- Inside the end of a hollow arm, this part gives screws something to hold.
- The arm: aluminium box section, 25.4 × 12.7 mm outside, 2 mm wall, so 21.4 × 8.7 mm inside with sharp corners. Distances below run from its open end, on its centre line.
- A socket lies against one broad side, and covers the arm's first 44 mm. Two M5 countersunk screws come from it at 19.5 and 32.5 mm, and reach 7 mm past the inner wall.
- A spring catch with an M8 body enters from the opposite side at 8 mm, through a 12 mm hole in that wall. Its collar, 11.5 mm across, must seat on something firm.
- Pull: up to 0.9 kN on one screw, when someone pushes the arm sideways.
- 200 a year.

The arm's 2 mm wall would give an M5 screw only two and a half turns of thread, and tightening the catch on it would dent it. A block inside solves both.

It is 20.8 mm wide, which leaves 0.3 mm each side to slide in. Its thickness is a stock plate, 7.94 mm, in a cavity of 8.7 mm. The screws draw it against the wall on the socket's side, so the small gap ends up on the other side. There the catch's collar passes through the wall and seats on the insert itself; the hollow section isn't squeezed.

An M5 screw gets 7 mm of thread. At 0.9 kN that is about 12 MPa of shear, easy for 6061.

The outline, 44 mm long with 2 mm corners, is laser-cut. Two M5 and one M8 thread are then drilled and tapped in a jig, and tumbling takes off the burrs.

CAD program (CadQuery, mm):

```python
"""Bar insert. The bar is the arm: y runs along it from the axis that it swings about, so its open end is at y = 85. z = 0 is the face toward the socket."""

import cadquery as cq

socket_to = 129
socket_from = 85  # the arm's open end, where the socket begins too
bar_width = 25.4
bar_wall = 2
bar_from = socket_from
catch_y = 93
bar_screws = (104.5, 117.5)

insert_thickness = 7.94

half = bar_width / 2 - bar_wall - 0.3
result = (
    cq.Workplane("XY", origin=(0, bar_from, 0))
    .box(2 * half, socket_to - bar_from, insert_thickness, centered=(True, False, False))
    .edges("|Z")
    .fillet(2)
    .faces(">Z")
    .workplane(origin=(0, 0, 0))
    .pushPoints([(0, y) for y in bar_screws])
    .hole(5)
    .faces(">Z")
    .workplane(origin=(0, 0, 0))
    .pushPoints([(0, catch_y)])
    .hole(8)
)
```
